- Slow, heavily loaded wheel in a thin servo's gear train. It turns a pinion on its own axis.
- Datum: the wheel's axis, Z = 0 at its underside.
- Driving pinion: steel, 7 teeth, module 0.3, 25°, profile shift 0.4, 2.86 mm over the tips; axis 4.2 mm away, teeth from Z −0.3 to 1.2. Ratio 7:21.
- Own pinion: 8 teeth, module 0.3, profile shift 0.4, reduced to a toothed stub 2.5 mm across and 1.1 mm long. It is pressed in from above.
- Neighbours: a wheel below Z −0.3, another above Z 1.4, a 1.8 mm shaft whose axis is 4.35 mm away, and a case wall at 3.47 mm radius.
- Stall torque 105 N mm. Play here is felt at the servo's horn.
- Greased; 50,000 needed yearly.

The tooth force at stall is 105 / 3.15 = 33 N. On a 1.1 mm face that is 33 / (1.1 × 0.3) = 100 MPa before the tooth-form factor, too much for plastic. The wheel is turned, broached and hobbed in 16MnCr5, then case-hardened.

The 21 teeth measure 6.7 mm over the tips. This passes the neighbouring shaft by 0.1 mm and the wall by 0.12 mm. The 1.1 mm face leaves 0.3 mm to the wheels above and below. The teeth are thinned by only 0.01 mm, to limit play at the horn.

The bore has the form of the stub's eight teeth, so flanks carry the torque. It is 0.01 mm tight on the stub's diameter and open at both ends for the broach. A small chamfer on top eases the stub in.

The part in build123d (millimetres):

```python
"""Fourth wheel."""

from collections import namedtuple
from math import acos, cos, pi, radians, sin, tan
from build123d import *

LEAD_IN = 0.15
Gear = namedtuple("Gear", "module teeth shift tip_d backlash dedendum", defaults=(1.25,))
PRESSURE_ANGLE = 25
FAST_WHEEL = Gear(0.15, 43, -0.5, 6.64, 0.02)
SMALL_PINION, LAST_PINION = Gear(0.3, 7, 0.4, 2.86, 0.005), Gear(0.3, 8, 0.4, 3.18, 0.005)
OUTPUT_WHEEL = Gear(0.3, 21, -0.4, 6.7, 0.01)
FREE_WHEEL = OUTPUT_WHEEL._replace(backlash=0.025)  # early in the train, where play hardly reaches the horn
WHEELS = {1: FAST_WHEEL, 2: FREE_WHEEL, 3: FREE_WHEEL, 4: OUTPUT_WHEEL}
PINIONS = {1: SMALL_PINION, 2: SMALL_PINION, 3: SMALL_PINION, 4: LAST_PINION}
FACE = {1: 0.8, 2: 0.5, 3: 0.7, 4: 1.1}
STUB_D = {SMALL_PINION: 2.2, LAST_PINION: 2.5}  # the pinion's teeth, turned down where they key into the wheel
WHEEL_PILOT_D = {SMALL_PINION: 1.75, LAST_PINION: 2.05}
PRESS, PLASTIC_PRESS = 0.01, 0.04  # on the diameter: in steel, and of teeth, knurls and housings in plastic
EDGE = 0.05


def root_d(gear):
    return gear.module * (gear.teeth + 2 * (gear.shift - gear.dedendum))


UP = (Align.CENTER, Align.CENTER, Align.MIN)
DOWN = (Align.CENTER, Align.CENTER, Align.MAX)


def polar(r, angle):
    return r * cos(angle), r * sin(angle)


def half_tooth(gear, r):
    """Half the angle that an involute tooth takes up at radius r."""
    pressure = radians(PRESSURE_ANGLE)
    pitch_r = gear.module * gear.teeth / 2
    thickness = gear.module * (pi / 2 + 2 * gear.shift * tan(pressure)) - gear.backlash
    roll = acos(min(1, pitch_r * cos(pressure) / r))
    return thickness / (2 * pitch_r) + tan(pressure) - pressure - tan(roll) + roll


def flank_radii(gear, inner_d=None):
    """Where a flank is plotted: from the root, closely along the involute, to the tip."""
    low, high = (inner_d or root_d(gear)) / 2, gear.tip_d / 2
    start = max(low, gear.module * gear.teeth / 2 * cos(radians(PRESSURE_ANGLE)))
    return [low] * (start > low) + [start + (high - start) * (k / 5) ** 1.5 for k in range(6)]


def gear_outline(gear, inner_d=None):
    """The section of a spur gear, with a tooth on +X."""
    radii, step = flank_radii(gear, inner_d), 2 * pi / gear.teeth
    low, high = radii[0], radii[-1]
    with BuildSketch() as section:
        with BuildLine():
            for k in range(gear.teeth):
                rising = [polar(r, k * step - half_tooth(gear, r)) for r in radii]
                falling = [polar(r, k * step + half_tooth(gear, r)) for r in reversed(radii)]
                Spline(rising)
                ThreePointArc(rising[-1], polar(high, k * step), falling[0])
                Spline(falling)
                ThreePointArc(falling[-1], polar(low, (k + 0.5) * step), polar(low, (k + 1) * step - half_tooth(gear, low)))
        make_face()
    return section.sketch


def keyed_bore(n):
    """The teeth of pinion n as its wheel's bore has them: tight on the stub's diameter."""
    return PINIONS[n]._replace(tip_d=STUB_D[PINIONS[n]] - (PLASTIC_PRESS if WHEELS[n] == FAST_WHEEL else PRESS), backlash=0)


def lead_in(d, z, way, places, size=LEAD_IN):
    """Chamfers the mouths of holes that run from height z up (way 1) or down (-1)."""
    with BuildPart() as cones:
        with Locations(*[(x, y, z) for x, y in places]):
            if way > 0:
                Cone(d / 2 + size, d / 2, size, align=UP)
            else:
                Cone(d / 2, d / 2 + size, size, align=DOWN)
    return cones.part


n = 4

pilot = WHEEL_PILOT_D[PINIONS[n]]
with BuildPart() as part:
    with BuildSketch():
        add(gear_outline(WHEELS[n]))
        add(gear_outline(keyed_bore(n), pilot), mode=Mode.SUBTRACT)
    extrude(amount=FACE[n])
    add(lead_in(pilot - EDGE, FACE[n], -1, [(0, 0)], LEAD_IN), mode=Mode.SUBTRACT)

result = part.part
```
